- In a stacker's carriage, the top skin of each fork ends on the rear face of a 15 mm carriage plate. This part takes the skin's pull on from the front face.
- Datum: the fork's centreline and the plate's front face.
- The pull is estimated at up to 60 kN, along the fork. The skin lies 82 to 88 mm above the floor.
- It can be passed to a vertical plate whose face is 64 mm on one side of the centreline, and to another 49 mm on the other side. The first reaches 80 mm ahead of the carriage plate, the second only 50 mm.
- With the forks down, a 20 mm thick knee stands on the centreline and comes to about 26 mm from the carriage plate.
- A 4 mm sensor lead rises 60 mm ahead of the carriage plate. Nothing else stands in the part's way forward, but a seam can be no longer than its vertical plate reaches.
- Two per truck, 600 a year.

Without a part in front, the skin would pull on the carriage plate between its supports and bend it. A flat plate in line with the skin carries the pull sideways into the two vertical plates.

It fills the 113 mm between them and reaches 50 mm forward, so each end has a 50 mm seam. If the ends share 60 kN equally, the shear is 30,000 / (50 × 12) = 50 MPa. That settles 12 mm of S355, which also covers the skin's 6 mm with room for the weld.

The knee needs a notch, 32 mm wide and 34 mm deep. It leaves 6 mm on each side of the knee and about 10 mm behind it. Only 16 mm of plate remains behind the notch, so the middle of the skin has to pass its pull sideways; this is to be checked with strain gauges. The notch has 6 mm corner radii. All edges are plain laser cuts that need no machining.

The part in CadQuery (millimetres):

```python
"""Heel tie. Carries the fork's skin on in front of the carriage plate, from one vertical plate (the inner spine, x = -64) to the other (the doubler, x = 49); the leg's knee enters its notch.
x = 0 is the fork's centreline, and y = 130 the carriage plate's front face; the fork points to +y."""

import cadquery as cq

FORK_W = 180
FORK_T = 6
BACK_Y = 130
SPINE_T = 20
DOUBLER_T = 15
HEEL_TIE_Y, KNEE_NOTCH = 80, (32, 114)
SPINE_OFF = FORK_W / 2 - FORK_T - SPINE_T / 2
TIE_T = 12

inner = SPINE_T / 2 - SPINE_OFF
outer, (wide, deep) = -inner - DOUBLER_T, KNEE_NOTCH

notch = (
    cq.Workplane("XY", origin=(-wide / 2, HEEL_TIE_Y, 0))
    .box(wide, deep - HEEL_TIE_Y, TIE_T, centered=False)
    .edges("|Z").edges(">Y").fillet(6)
)
tie = (
    cq.Workplane("XY", origin=(inner, HEEL_TIE_Y, 0))
    .box(outer - inner, BACK_Y - HEEL_TIE_Y, TIE_T, centered=False)
    .cut(notch)
)

result = tie
```
